The front and back of a sliding wet chamber need closing, while visitors still see the strips moving inside. Staff also grip the chamber here. Datum: x right from the shaft's axis, z up from the table.

- The wall lies in the plane of a fixed upright, 2 mm thick, whose right edge is at x = 12.5. The upright has a notch from x = −4.5 to 12.5, z = 78 to 116, which the wall should help to close.
- The base's top is at z = 2; the chamber slides along x.
- The chamber's floor has a recess for the wall from x = 13.5 to 26.25.
- The roof rests on the wall at z = 126, from x = 13.5 to 19.5. This wall may rise to z = 128 at most.
- The curved shell ends against its inner face: outer radius 64 about x = 5, z = 66.5.
- Grip and pull: up to 20 N. Ten a year.

Visitors look through this wall and hands pull on it, so it is clear acrylic, 2 mm thick like the upright whose plane it shares, laser-cut and without windows.

Its round edge has the shell's 64 mm radius, so it backs the shell's end over its full thickness, save for the last 0.6 mm at the top. The straight edge stands at x = 13.5, 1 mm short of the upright.

A tongue reaches 17 mm further left, into the upright's notch. It is 36.8 mm high in a notch of 38, which leaves 0.6 mm above and below, and 1 mm at its end. It covers most of the opening and can't bind on the way in; its tip corners are chamfered by 0.3 mm.

At the bottom a foot from x = 13.5 to 26 fills the floor's recess and stops at z = 2.3, clear of the base. At the top a flat seat at z = 126 takes the roof, and the edge beyond it is cut level at 128.

The part in build123d (millimetres):

```python
"""End wall. Left bare, so that the strips can be watched; the hand grips it. Its tongue runs in the upper notch of the upright.

Drawn lying flat: x counts from the shaft's axis, y is the height above the table, and z the thickness.
"""

from build123d import *

PLATE_T = 2
LEAD_IN = 0.3
AXIS_Z = 68
HEIGHT = 128
CEILING = HEIGHT - PLATE_T
UPRIGHT_W = 25
NOTCH_DEPTH = 17
UPPER_NOTCH = (10, 48)  # from the axis
CHAMBER_X, CHAMBER_Z = 5, AXIS_Z - 1.5
CHAMBER_R = 64
FLOOR_Z = PLATE_T + 0.3  # clears a thick base
SLIDE_PLAY = 0.6  # outlasts two cut edges and a sheet's thickness
END_WALL_FOOT = 26
END_WALL_EDGE = UPRIGHT_W / 2 + 1
ROOF_RIGHT = 19.5


def box_between(x0, x1, y0, y1):
    """A rectangle from its four sides."""
    with BuildSketch() as field:
        with Locations(((x0 + x1) / 2, (y0 + y1) / 2)):
            Rectangle(x1 - x0, y1 - y0)
    return field.sketch


low, high = (AXIS_Z + z for z in UPPER_NOTCH)
with BuildPart() as wall:
    with BuildSketch() as outline:
        with Locations((CHAMBER_X, CHAMBER_Z)):
            Circle(CHAMBER_R)
        add(box_between(END_WALL_EDGE, CHAMBER_X + CHAMBER_R, FLOOR_Z, HEIGHT), mode=Mode.INTERSECT)
        add(box_between(END_WALL_EDGE, ROOF_RIGHT, CEILING, HEIGHT), mode=Mode.SUBTRACT)
        add(box_between(END_WALL_EDGE, END_WALL_FOOT, FLOOR_Z, low))
        add(box_between(END_WALL_EDGE - NOTCH_DEPTH, END_WALL_EDGE, low + SLIDE_PLAY, high - SLIDE_PLAY))
        chamfer(outline.vertices().group_by(Axis.X)[0], LEAD_IN)
    extrude(amount=PLATE_T)

result = wall.part
```
